Beside each landing leg of a drone hangs a 2.4 GHz blade antenna, 121 mm long, 18 mm wide and 10 g in mass, and this part holds it out from the leg's metal socket. The socket offers a flat face with two M3 threads, the second 3 mm inward and 11 mm up from the first; the antenna's M3 pivot is 30 mm outward and 27 mm down from the first, lies flat against the part, and the blade hangs from it leaning outward, by 15° on the left and 25° on the right. Below the socket the leg goes on as a carbon tube of 20 mm, which leans outward by 23.5°. Rain, rotor wash and 2 g landings are the only loads, for 200 parts a year.

At 2 g the antenna pulls with 0.2 N, so strength decides nothing here. The radio does: metal next to a blade antenna would disturb its pattern. I take phenolic laminate, 2 mm thick, which doesn't conduct and shrugs off rain.

The leg's tube sets the pivot's place, for carbon conducts too. At the brief's 30 mm outward, the left blade's tip would hang straight behind the tube, only 2 mm from it. So I put the pivot 55 mm further out, 85 mm outward and still 27 mm down from the first thread; the blade then clears the tube by 33 mm, just over a quarter of its wavelength. This moves the antenna, so I ask its designer to take this place instead of the brief's, and to make its lead 55 mm longer.

It is a flat plate, routed from sheet with its three 3.4 mm holes. Being flat, it turns over to serve the other side, so left and right share one part.

Two screws on the socket fix its angle; the single screw at the pivot lets the antenna be set to its own angle and clamped there. From the first hole to the pivot it is 89 mm, and the outline makes an elbow on the outer side of that line, 13 mm wide at the bend, with rounded corners. Below the pivot the plate ends 6 mm from the hole's centre, which leaves 4.3 mm of laminate under the screw, 4.1 mm at its outer side, and as little as possible behind the blade.

CAD program (CadQuery, mm):

```python
"""Antenna bracket, drawn for the right side: x runs outward from the drone's middle, y up from the ground. The socket's first thread is at (66, 305)."""

import cadquery as cq

CLEAR = {2.5: 2.9, 3: 3.4, 4: 4.5, 5: 5.3}
PLATE = 2
BRACKET_HOLES, ANTENNA_PIVOT = [(66, 305), (63, 316)], (151, 278)  # so far out, the blade clears the leg's carbon tube by a quarter of its wavelength

(x0, z0), (x1, z1), (x, z) = *BRACKET_HOLES, ANTENNA_PIVOT

# corners (x, y, radius)
corners = [
    (x1 - 5, z1 + 5, 3),
    (x0 - 4, z0 - 5, 3),
    (x - 9, z + 6, 5),
    (x - 6, z - 6, 4),
    (x + 8, z - 6, 4),
    (x + 1, z + 16, 8),
    (x1 + 5, z1 + 5, 3),
]

p = cq.Workplane("XY").polyline([(cx, cy) for cx, cy, _ in corners]).close().extrude(PLATE)
for cx, cy, r in corners:
    p = p.edges(cq.selectors.NearestToPointSelector((cx, cy, PLATE / 2))).fillet(r)

result = (
    p.faces(">Z")
    .workplane(origin=(0, 0, PLATE))
    .pushPoints([*BRACKET_HOLES, ANTENNA_PIVOT])
    .hole(CLEAR[3])
)
```
